- Fills the hollow handle of a squeeze wrench, between two plates 4.1 mm apart. It guides a return plunger and its spring, houses a detent and stops a lock lever.
- Datum: nut centre; the handle runs 25° from −y toward +x.
- Spring: 3.8 mm outside, 2.4 mm inside, seated at (36.1, −135.4) and pointing back up the handle; 55 mm long, 40.5 mm when compressed, 35 N. The plunger above it is 3.8 mm square.
- The handle's edges lie 5 and 12 mm from the spring's axis; its rounded tip is 33.5 mm beyond the seat.
- Rivet shoulders, 4.5 mm: (12.0, −69.4), (30.6, −109.3), (46.1, −148.4). They carry the clamping.
- Detent: 2.5 mm ball at (8.9, −41.8), with a spring of the same width and 8 mm long below it, along y.
- The lever's tab comes to rest at y = −38.1, near x = 11.
- Two parts move between the plates just above this piece. The lever's nose, over the ball, hangs down to (7.8, −41.0) with the lock off and swings out to x = 10.5 with it on. The other handle's edge, when closed, runs from (5.2, −41.8) down toward −x, at 41° to the x axis.
- 50,000 a year; grease.

Since the rivets take the clamping, this piece sees only spring forces and a thumb's push. Injection-moulded PA6-GF30 does that, and one shot gives all the guides. The piece is 4.0 ± 0.05 mm thick, so even the thickest has 0.05 mm to spare between the plates. Made to the whole gap of 4.1 mm, one that is moulded 0.05 mm over would be clamped ahead of the rivets' shoulders.

The channel is 4.1 mm wide, for a 3.8 mm plunger. It leaves about 3 mm of wall toward the near edge of the handle and 1.6 mm beside the rivet holes. A 2.1 mm rod stands on its floor inside the spring, so a long thin spring can't buckle or jump out during assembly. The rod is 39 mm long, 1.5 mm short of the plunger when the spring is fully compressed.

The rivet holes are 4.7 mm, so they drop easily over the shoulders. A finger reaches up past the detent and ends at y = −38.1 as the lever's stop. The detent's bore, 2.6 mm, runs along y, so the mould needs one side core. It leaves 0.7 mm of wall toward each plate.

The model, in FreeCAD:

```python
"""Spacer. Fills the outer handle, guides plunger and spring, holds the detent, and stops the lock lever."""

import math

import FreeCAD as App
import Part
from FreeCAD import Vector

inner_t = 3.9
play = 0.1
gap = inner_t + 2 * play
spacer_t = gap - play  # ± 0.05, so that the plates clamp the rivets' shoulders and not the spacer
head_corner = (12, -55.3, 6)
rivet_d = 4.5
rivet_places = [(-18.5, -68), (-18.5, -112), (-21, -154)]  # in the outer handle's frame
outer_frame = App.Placement(Vector(0, 0, 0), App.Rotation(Vector(0, 0, 1), 25))
outer_mouth = -61
outer_shank = [(-29.5, -58, 0), (-29.5, -174, 4), (-17.5, -168, 12), (-12.5, -154, 35), (-12.5, -58, 0)]
lock_at = Vector(4.4, -30.1, 0)
crest, crest_flank = Vector(3.4, -11, 0), 41  # the detent's ball lies on one side of this crest or the other
ball_d, ball_play = 2.5, 0.1
crest_frame = App.Placement(lock_at + crest, App.Rotation(Vector(0, 0, 1), crest_flank))
ball_at = crest_frame.multVec(Vector(0.35, -ball_d / 2, 0))
return_spring_length = 55  # 10 N open, 35 N closed
detent_spring_length = 8  # 7.5 N, for 5 to 8 N at the thumb
channel_x, channel_w, stem_end = -24.5, 4.1, -83
guide_rod_d, guide_rod_l = 2.1, 39  # keeps the spring straight while the handle is open for assembly
spacer_top = [(channel_x, -45, 0), (channel_x, outer_mouth + 0.5, 0), (outer_shank[0][0], outer_mouth + 0.5, 0)]
spacer_finger = [head_corner, (12, -38.1, 0.3), (10.7, -38.1, 0.3), (10.7, -41, 0.3), (6.5, -41.4, 0.5)]  # from the nut's centre


def placed(frame, corners):
    points = [(frame.multVec(Vector(x, y, 0)), radius) for x, y, radius in corners]
    return [(point.x, point.y, radius) for point, radius in points]


def rounded(corners):
    points = [Vector(x, y, 0) for x, y, _ in corners]
    bends = []
    for i, (_, _, radius) in enumerate(corners):
        corner = points[i]
        if not radius:
            bends.append([corner])
            continue
        back = (points[i - 1] - corner).normalize()
        ahead = (points[(i + 1) % len(points)] - corner).normalize()
        half_angle = back.getAngle(ahead) / 2
        setback = radius / math.tan(half_angle)
        middle = (back + ahead).normalize() * (radius / math.sin(half_angle) - radius)
        bends.append([corner + back * setback, corner + middle, corner + ahead * setback])
    edges = []
    for i, bend in enumerate(bends):
        edges.append(Part.LineSegment(bends[i - 1][-1], bend[0]).toShape())
        if len(bend) == 3:
            edges.append(Part.Arc(*bend).toShape())
    return Part.Face(Part.Wire(edges))


spring_seat = outer_frame.multVec(Vector(channel_x, stem_end - return_spring_length, 0))
detent_seat = Vector(ball_at.x, ball_at.y - ball_d / 2 - detent_spring_length, 0)

channel = Part.makeBox(
    channel_w,
    2 * return_spring_length,
    2 * gap,
    Vector(channel_x - channel_w / 2, stem_end - return_spring_length, -gap),
)
channel.Placement = outer_frame
rivet_holes = [
    Part.makeCylinder((rivet_d + 2 * play) / 2, 2 * gap, outer_frame.multVec(Vector(x, y, -gap)))
    for x, y in rivet_places
]
guide_rod = Part.makeCylinder(
    guide_rod_d / 2, guide_rod_l, spring_seat, outer_frame.Rotation.multVec(Vector(0, 1, 0))
)
detent_bore = Part.makeCylinder(
    (ball_d + ball_play) / 2, 2 * detent_spring_length, detent_seat, Vector(0, 1, 0)
)

outline = rounded(placed(outer_frame, spacer_top + outer_shank[1:-1]) + spacer_finger)
spacer = outline.translated(Vector(0, 0, -spacer_t / 2)).extrude(Vector(0, 0, spacer_t))
spacer = spacer.cut(channel)
for rivet_hole in rivet_holes:
    spacer = spacer.cut(rivet_hole)
spacer = spacer.fuse(guide_rod).cut(detent_bore).removeSplitter()

result = spacer
Part.show(result)
```
